Behind a robot's charging contacts, six studs with nuts and three cable lugs stand open at up to 29 V and 7 A. We need something to keep fingers, tools and loose screws off them.

Datum: the middle of the contacts, on the rear face of their upright steel bracket. The bracket has a 62 × 62 mm opening round the datum. The studs end 5.5 mm behind the face. There are M3 threads 47.5 mm to the left and right, at datum height.

Three leads, up to 3.4 mm thick, run sideways 2.6 mm behind the face. They then turn straight back, 8 mm to the robot's right of the datum, at heights +25, 0 and −25. Their bend radius is 11 mm.

You have from 42 mm below the datum to 36 mm above it, and 30 mm of depth. Knocks come only from hands during service. 100 a year.

The piece must insulate, and at 100 a year a moulding tool doesn't pay. I print it in PA12: a shallow box, open toward the bracket.

The leads set the depth. They run 2.6 mm behind the bracket and need 11 mm to turn, so they point straight back at 13.6 mm. Inside, the box is 15 mm deep, which also leaves 9.5 mm behind the stud ends. With a 2 mm back wall it stands 17 mm out.

It is 80 mm wide and 75 mm high, so it covers the 62 mm opening with a margin on every side. It reaches 35.5 mm up and 39.5 mm down, within the room given.

Three 7 mm holes let the leads out where they turn, one for each, so they stay apart. Two ears, 3 mm thick, reach over the M3 threads and have 3.4 mm holes. The 2 mm walls are enough for hands, and the outer corners have a 4 mm radius.

CAD program (build123d, mm):

```python
"""Contact cover.

The origin is on the floor under the robot's middle: +x is the robot's left, -y its front, z up.
The middle of the contacts, on the bracket's rear face, is at (0, -224.96, 145.5).
"""

from build123d import *

HEAVY = 3.04
CLEAR = {3: 3.4, 4: 4.5, 5: 5.5, 6: 6.6}  # clearance holes
DOCK_W = 104
DOCK_Y = -232
DOCK_T = 4
STRIP_Z = 145.5
STRIP_PITCH = 25
DOCK_SCREW_X = 47.5
DOCK_SCREW_Z = STRIP_Z
HOOD_W, HOOD_Z, HOOD_DEPTH, HOOD_WALL, HOOD_EAR = 80, (106, 181), 17, 2, 3
RELAY_X = -8
BRACKET_Y = DOCK_Y + DOCK_T
STRIP_LEVELS = [STRIP_Z + k * STRIP_PITCH for k in (1, 0, -1)]
CUT = Mode.SUBTRACT


def both(x, y):
    return [(x, y), (-x, y)]


def block(x, y, z, mode=Mode.ADD):
    """A box between two x, two y and two z."""
    with Locations((sum(x) / 2, sum(y) / 2, sum(z) / 2)):
        Box(abs(x[1] - x[0]), abs(y[1] - y[0]), abs(z[1] - z[0]), mode=mode)


def rounds_y(d, y, at, mode=Mode.ADD):
    """Cylinders along y, at places (x, z)."""
    with Locations(*[(x, sum(y) / 2, z) for x, z in at]):
        Cylinder(d / 2, abs(y[1] - y[0]), rotation=(90, 0, 0), mode=mode)


HOOD_SCREWS = both(DOCK_SCREW_X, DOCK_SCREW_Z)
HOOD_Y = BRACKET_Y + HEAVY

back, w = HOOD_Y + HOOD_DEPTH, HOOD_WALL
with BuildPart() as cover:
    block((-HOOD_W / 2, HOOD_W / 2), (HOOD_Y, back), HOOD_Z)
    fillet(cover.edges().filter_by(Axis.Y), 4)
    block((-DOCK_W / 2, DOCK_W / 2), (HOOD_Y, HOOD_Y + HOOD_EAR), (DOCK_SCREW_Z - 6, DOCK_SCREW_Z + 6))
    with BuildSketch(Plane.XZ.offset(w - back)):
        with Locations((0, sum(HOOD_Z) / 2)):
            RectangleRounded(HOOD_W - 2 * w, HOOD_Z[1] - HOOD_Z[0] - 2 * w, 2)
    extrude(amount=HOOD_DEPTH, mode=CUT)
    rounds_y(CLEAR[3], (HOOD_Y, back), HOOD_SCREWS, CUT)
    rounds_y(7, (HOOD_Y, back), [(RELAY_X, z) for z in STRIP_LEVELS], CUT)  # the leads

result = cover.part
```
